Dirt enters a pool robot's filter basket through an upright chimney with an opening of 154 x 26 mm, and a valve on its level rim must let 13 m³/h in with little resistance and fall shut when the pump stops. Five 3 mm plastic pins, 33 mm apart, stand in a row 17.5 mm to one side of the opening's centre line to hold it; the rim's outer edge on the far side is 15.2 mm from that line. When the robot is lifted out, water and dirt press on the closed valve with up to 2 kPa, and 30,000 are wanted a year.

The valve has to bend easily at one edge and hardly at all across the opening. One compression moulding in 50 Shore A silicone does both, without a hinge pin that sand could jam.

The sheet is 162 x 42 mm and 1.5 mm thick, flat on its sealing side, with five 3.2 mm holes for the pins. At 2 kPa the opening carries about 8 N, which would push a plain sheet of this rubber down into the chimney.

Ten ribs, 2 mm wide and 4 mm high, therefore run across the top, 16.5 mm apart. They make each strip more than ten times as stiff as the bare sheet. They reach 15 mm beyond the centre line, so they bear over the far rim.

On the pin side they stop 9.5 mm short of the pins. That plain strip is the hinge. The ribs taper by 3° to leave the mould.

The part in CadQuery (millimetres):

```python
"""Inlet flap."""

import cadquery as cq

INLET_Y = -72
INLET_L = 150
STUD_HOLE = 3.2
FLAP_PEGS = [(x, INLET_Y - 17.5) for x in (-66, -33, 0, 33, 66)]
INLET_FLAP, FLAP_SHIFT = (INLET_L + 12, 42, 1.5), 4.5
FLAP_RIBS, FLAP_RIB_PITCH, FLAP_RIB_Y, FLAP_RIB_L, FLAP_RIB_W, FLAP_RIB_H, FLAP_RIB_DRAFT = 10, 16.5, 3.5, 23, 2, 4, 3


def make_inlet_flap():
    """Of 50 Shore A. The flow lifts it; it falls shut when the pump stops."""
    flap = (
        cq.Workplane("XY", origin=(0, -FLAP_SHIFT, 0))
        .box(*INLET_FLAP, centered=(True, True, False))
        .edges("|Z")
        .fillet(6)
        .faces(">Z")
        .workplane(origin=(0, 0, 0))
        .pushPoints([(x, y - INLET_Y) for x, y in FLAP_PEGS])
        .hole(STUD_HOLE)
    )
    # Cross ribs keep it on its seat under the water in a lifted robot; the plain strip beside the studs is its hinge
    ribs = (
        cq.Workplane("XY", origin=(0, FLAP_RIB_Y, INLET_FLAP[2]))
        .rarray(FLAP_RIB_PITCH, 1, FLAP_RIBS, 1)
        .slot2D(FLAP_RIB_L, FLAP_RIB_W, 90)
        .extrude(FLAP_RIB_H, taper=FLAP_RIB_DRAFT)
    )
    return flap.union(ribs)


result = make_inlet_flap()
```
